- Holds one end of a belt conveyor's roller on the outside of the side beam.
- Datum: the roller axis; lengths run towards the conveyor's middle.
- Bearing: 20 x 42 x 12, put in from the roller's side. It must have a little end play. On one plate a 20 mm drive shaft passes through.
- Beam: 80 mm high, starts at 46 mm, with M8 threads at 65 and 100 mm on its centre line.
- At the tail the roller must move 8 mm out and 2 mm in to tension the belt. Two M6 jack screws push at 120 mm, 20 mm above and below the centre line.
- Belt load: 500 N per plate.
- Damp, some aluminium dust.
- 240 a year: four per conveyor, all alike.

Four identical plates mean one part for both ends and both sides. Each is 15 mm aluminium, 80 mm high like the beam, with a round end about the bearing and a square end at 120 mm for the jack screws.

The laser cuts the outline and a 37 mm hole. The bearing seat is then bored to 42.03 mm and 12.2 mm deep. That leaves a 2.8 mm lip to hold the bearing, 0.2 mm of end play, and room for the drive shaft.

Two slots, 19 x 9 mm, let the plate slide 10 mm on its M8 screws. They sit 3 mm beyond the screws' normal places, which turns the travel into 8 mm out and 2 mm in. With 10 kN in each screw, friction holds 2 x 10,000 x 0.15 = 3,000 N against the belt's 500 N. A 16 x 1.6 mm steel washer goes under each screw head that stands on a slot. A cap screw's bare 13 mm head has only 26 mm² of plate under it: 10,000 / 26 = 385 MPa, and 6061-T6 aluminium yields at about 275 MPa, so the head would sink in and the screw would slacken. The washer has 65 mm² under it, which makes 154 MPa. An M8 x 30 screw still reaches 30 - 15 - 1.6 = 13.4 mm into the beam.

The plate needs no other holes, because the drive's gearmotor is held by the same two M8 screws as its plate.

The part in build123d (millimetres):

```python
"""End plate."""

from build123d import *

HERE = [Location()]


def spots(xs, ys, z=0):
    return [Pos(x, y, z) for x in xs for y in ys]


def on(frames, places):
    return [f * p for f in (frames if isinstance(frames, list) else [frames]) for p in places]


def lifted(places, dz):
    return [p * Pos(0, 0, dz) for p in places]


CLEAR = {3: 3.4, 4: 4.5, 5: 5.5, 6: 6.6, 8: 9, 10: 11, 12: 13.5, 16: 17.5}
SLIP = 0.03
BEAM_H = 80
END_PLATE_T = 15
ROLLER_BEARING = (20, 42, 12)  # 6004
END_FLOAT = 0.2
END_PLATE_L, END_PLATE_SCREWS = 120, spots((65, 100), [0], END_PLATE_T / 2)
TAKE_UP = 10
CUT = Mode.SUBTRACT


def block(x0, x1, y0, y1, z0, z1, places=HERE, mode=Mode.ADD, r=0):
    """A block between those faces; r rounds its edges along z."""
    solid = Solid.make_box(x1 - x0, y1 - y0, z1 - z0, Plane((x0, y0, z0)))
    with Locations(*places):
        add(solid.fillet(r, solid.edges().filter_by(Axis.Z)) if r else solid, mode=mode)


def slab(w, h, z0, z1, places=HERE, mode=Mode.ADD, r=0):
    block(-w / 2, w / 2, -h / 2, h / 2, z0, z1, places, mode, r)


def rod(d, z0, z1, places=HERE, mode=Mode.ADD):
    with Locations(*lifted(places, (z0 + z1) / 2)):
        Cylinder(d / 2, z1 - z0, mode=mode)


BEARING_LIP, END_SLOTS = 37, on(Pos(TAKE_UP / 2 - 2, 0, 0), END_PLATE_SCREWS)


def end_plate_blank():
    with BuildPart() as blank:
        block(0, END_PLATE_L, -BEAM_H / 2, BEAM_H / 2, -END_PLATE_T / 2, END_PLATE_T / 2)
        rod(BEAM_H, -END_PLATE_T / 2, END_PLATE_T / 2)
        rod(BEARING_LIP, -END_PLATE_T / 2, END_PLATE_T / 2, mode=CUT)
    return blank.part


with BuildPart() as piece:
    add(end_plate_blank())
    rod(ROLLER_BEARING[1] + SLIP, -END_PLATE_T / 2, ROLLER_BEARING[2] + END_FLOAT - END_PLATE_T / 2, mode=CUT)
    slab(CLEAR[8] + TAKE_UP, CLEAR[8], -END_PLATE_T, 0, END_SLOTS, CUT, r=4)  # a screw head on a slot stands on a 16 x 1.6 steel washer

result = piece.part
```
